A robot's cross axis overhangs sideways from a carriage; this part carries it. x runs outward from the carriage's middle, y across, z up from the carriage's top (mm).

- Carriage: M5 threads at x ±47.5, y ±35; 5 mm dowels at x ±47.5, y 0, standing 6 proud
- Cross module: its back lies upright in the plane y = 15, from x 52.5 to 338.5, centre at z 75.5. M5 threads at x 88.5 and 288.5, z 33 and 118; 5 mm dowels at x 113.5 and 263.5, z 33, standing 5 proud.
- Its sensors hang down to z 11 between y 37 and 65, from x 103 outward
- A cable chain's support hangs on the other side by M5 screws at z 50.5, adjustable along x
- End plates: M4 at y ±7.5, z 15.5 and 75.5
- Earth wire, since the module's servo runs on 220 V: M4 screw at x -35, z 62, in the face y = 15. Its thread and the module's seat stay bare of anodising
- A cable clamp on the same face: M3 screws at x -38, z 75.5 and 103.5
- 5 kg at x 272.5, y 85, on a slide of about 1.2 kg; sideways stops at up to 57 m/s², in an overrun
- It moves, so keep it light
- 500 a year

The payload bends the arm downward and, hanging 85 mm to one side, twists it with 49 N x 0.085 = 4.2 N m. A tall hollow section answers both. It is extruded in 6063-T6, 127 mm high and 30 mm thick, with a 9 mm web between two cells. The module's wall is 5 mm, the other 3 mm.

A foot 90 mm wide and 16 mm thick takes the carriage's screws. Beyond x 56 it is milled back to 45 mm in a curve of 22.5 mm radius, which frees the hanging sensors.

An overrun puts about 6.2 kg x 57 = 353 N sideways at the tool, counting the payload and its slide. Where the foot narrows that is 353 x 0.216 = 76 N m. The arm, module and chain beyond it, about 4.5 kg with their middle 0.12 m out, add 4.5 x 57 x 0.12 = 31 N m. Together that is 107 N m, roughly 10 MPa in this section.

The module's M5 screws go in through 10 mm holes in the back wall and clamp the 5 mm front wall alone, so the cells can't be crushed. T-slots in the back wall let the chain's support shift lengthways. Foot and module face are milled square to each other, since that angle sets the tool's.

The model, in CadQuery:

```python
"""Arm."""

import cadquery as cq

SIDES = (-1, 1)
PITCH = {3: 0.5, 4: 0.7, 5: 0.8}
CLEAR = {3: 3.4, 4: 4.5, 5: 5.5}
HEAD_BORE = {3: 6.2, 4: 8, 5: 10}
HEAD_DEPTH = {3: 3.5, 4: 4.5, 5: 6}
LEAD_IN = 0.5
DOWEL_PLAY = 0.03
MOUNT_X = 42.5
Y_MOUNTS = (36, 236)
BASE_DOWELS = [(-MOUNT_X, y) for y in (61, 211)]
EAR_IN = 43
EAR_OUT = 52
EAR_X = (EAR_IN + EAR_OUT) / 2
TOOL_HOLES = [(side * EAR_X, y) for side in SIDES for y in (-35, 35)]
DOWEL_DEPTH = 7
SADDLE_SPAN = 28
SADDLE_THREAD = 7
ARM_X0, ARM_L, ARM_H, FOOT_T, ARM_CHAMFER, ARM_BLEND, FOOT_WIDE, FOOT_R = -53.5, 354, 127, 16, 3.7, 2, 56, 22.5
ARM_X1 = ARM_X0 + ARM_L
ARM_HALF, FOOT_HALF, ARM_BACK, ARM_FRONT, ARM_ROOF, ARM_WEB, ARM_FLOOR, VOID_R = 15, 45, 3, 5, 3.5, 9, 20, 1
FOOT_VOID, FOOT_VOID_W, FOOT_VOID_H = (11.5, 7.25), 14, 7.5
ARM_SLOTS, ARM_SLOT_OPEN = (50.5, 105.5), 6.3
ARM_SLOT_LIP, ARM_SLOT_ROOM, ARM_SLOT_DEPTH, ARM_SLOT_WALL = 2, 12.4, 7.6, 2
Y_START, Y_HEIGHT = 52.5, 75.5
ARM_PORTS = [(side * 7.5, z) for z in (15.5, Y_HEIGHT) for side in SIDES]  # (y, z)
ARM_THREAD = 9.5
ARM_MOUNTS = [(Y_START + y, Y_HEIGHT + side * MOUNT_X) for y in Y_MOUNTS for side in SIDES]  # (x, z)
ARM_DOWELS = [(Y_HEIGHT + x, Y_START + y) for x, y in BASE_DOWELS]  # (z, x), as are the next two
ARM_EARTH = (62, -35)
ARM_SADDLE = (Y_HEIGHT + SADDLE_SPAN / 2, -38)


def both_sides(half):
    """A symmetric outline from its right half, listed from the bottom up."""
    return half + [(-x, z) for x, z in reversed(half)]


def tapped(body, face, points, d, depth):
    """Blind threads; the tap drill goes two pitches deeper."""
    return (
        body.copyWorkplane(face)
        .pushPoints(points).hole(d, depth)
        .pushPoints(points).hole(d - PITCH[d], depth + 2 * PITCH[d])
    )


def seat(body, face, points, d, depth):
    """Bores with their lead-in."""
    return body.copyWorkplane(face).pushPoints(points).cskHole(d, d + 2 * LEAD_IN, 90, depth=depth)


def reamed(body, face, points, d, depth):
    """Blind dowel holes; the drill goes 1 deeper."""
    return seat(body, face, points, d, depth).pushPoints(points).hole(round(d) - 0.2, depth + 1)


def arm_corners(foot_half):
    return both_sides([(foot_half, 0), (foot_half, FOOT_T), (ARM_HALF + ARM_CHAMFER, FOOT_T), (ARM_HALF, FOOT_T + ARM_CHAMFER), (ARM_HALF, ARM_H)])


def arm_end():
    """(y, z)"""
    return cq.Workplane("YZ", origin=(ARM_X0, 0, 0))


def arm_voids():
    back, front, housing = ARM_BACK - ARM_HALF, ARM_HALF - ARM_FRONT, ARM_SLOT_ROOM + 2 * ARM_SLOT_WALL
    web_low, web_high = Y_HEIGHT - ARM_WEB / 2, Y_HEIGHT + ARM_WEB / 2
    housings = (
        arm_end()
        .pushPoints([(-ARM_HALF, z) for z in ARM_SLOTS])
        .rect(2 * (ARM_SLOT_DEPTH + ARM_SLOT_WALL), housing)
        .extrude(ARM_L)
    )
    return (
        arm_end()
        .moveTo(back, ARM_FLOOR).rect(front - back, web_low - ARM_FLOOR, centered=False)
        .moveTo(back, web_high).rect(front - back, ARM_H - ARM_ROOF - web_high, centered=False)
        .pushPoints([(side * FOOT_VOID[0], FOOT_VOID[1]) for side in SIDES])
        .rect(FOOT_VOID_W, FOOT_VOID_H)
        .extrude(ARM_L)
        .cut(housings)
        .edges("|X").fillet(VOID_R)
    )


def arm_slot(z):
    """A T-slot in the back, with its lead-in."""
    half = [
        (0, ARM_SLOT_OPEN / 2 + LEAD_IN),
        (LEAD_IN, ARM_SLOT_OPEN / 2),
        (ARM_SLOT_LIP, ARM_SLOT_OPEN / 2),
        (ARM_SLOT_LIP, ARM_SLOT_ROOM / 2),
        (ARM_SLOT_DEPTH, ARM_SLOT_ROOM / 2),
    ]
    outline = half + [(y, -h) for y, h in reversed(half)]
    return arm_end().polyline([(y - ARM_HALF, z + h) for y, h in outline]).close().extrude(ARM_L)


arm = (
    arm_end()
    .polyline(arm_corners(FOOT_HALF)).close()
    .extrude(ARM_L)
    .edges(cq.selectors.NearestToPointSelector((ARM_X0 + ARM_L / 2, -ARM_HALF, FOOT_T + ARM_CHAMFER)))
    .fillet(ARM_BLEND)
    .cut(arm_voids())
)
for z in ARM_SLOTS:
    arm = arm.cut(arm_slot(z))

# the foot is cut back beyond the X carriage
arm = arm.cut(
    cq.Workplane("XY")
    .pushPoints([(FOOT_WIDE + ARM_L, side * FOOT_HALF) for side in SIDES])
    .slot2D(2 * ARM_L, 2 * FOOT_R)
    .extrude(FOOT_T)
)

foot_top = cq.Workplane("XY", origin=(0, 0, FOOT_T))
underside = cq.Workplane("YX")
back_face = cq.Workplane("XZ", origin=(0, -ARM_HALF, 0))
front_face = cq.Workplane("ZX", origin=(0, ARM_HALF, 0))
left_end = cq.Workplane("ZY", origin=(ARM_X0, 0, 0))
right_end = cq.Workplane("YZ", origin=(ARM_X1, 0, 0))

arm = (
    arm.copyWorkplane(foot_top)
    .pushPoints(TOOL_HOLES)
    .cboreHole(CLEAR[5], HEAD_BORE[5], HEAD_DEPTH[5], depth=FOOT_T)
)
arm = reamed(arm, underside, [(0, side * EAR_X) for side in SIDES], 5 + DOWEL_PLAY, DOWEL_DEPTH)
arm = (
    arm.copyWorkplane(back_face)
    .pushPoints(ARM_MOUNTS)
    .cboreHole(CLEAR[5], HEAD_BORE[5], 2 * ARM_HALF - ARM_FRONT, depth=2 * ARM_HALF)
)
arm = seat(arm, front_face, ARM_DOWELS, 5 + DOWEL_PLAY, ARM_FRONT)
arm = arm.copyWorkplane(front_face).pushPoints([ARM_EARTH]).hole(4, ARM_FRONT)
saddle_holes = [(ARM_SADDLE[0] + side * SADDLE_SPAN / 2, ARM_SADDLE[1]) for side in SIDES]
arm = tapped(arm, front_face, saddle_holes, 3, SADDLE_THREAD)
arm = tapped(arm, left_end, [(z, y) for y, z in ARM_PORTS], 4, ARM_THREAD)
arm = tapped(arm, right_end, ARM_PORTS, 4, ARM_THREAD)

result = arm
```
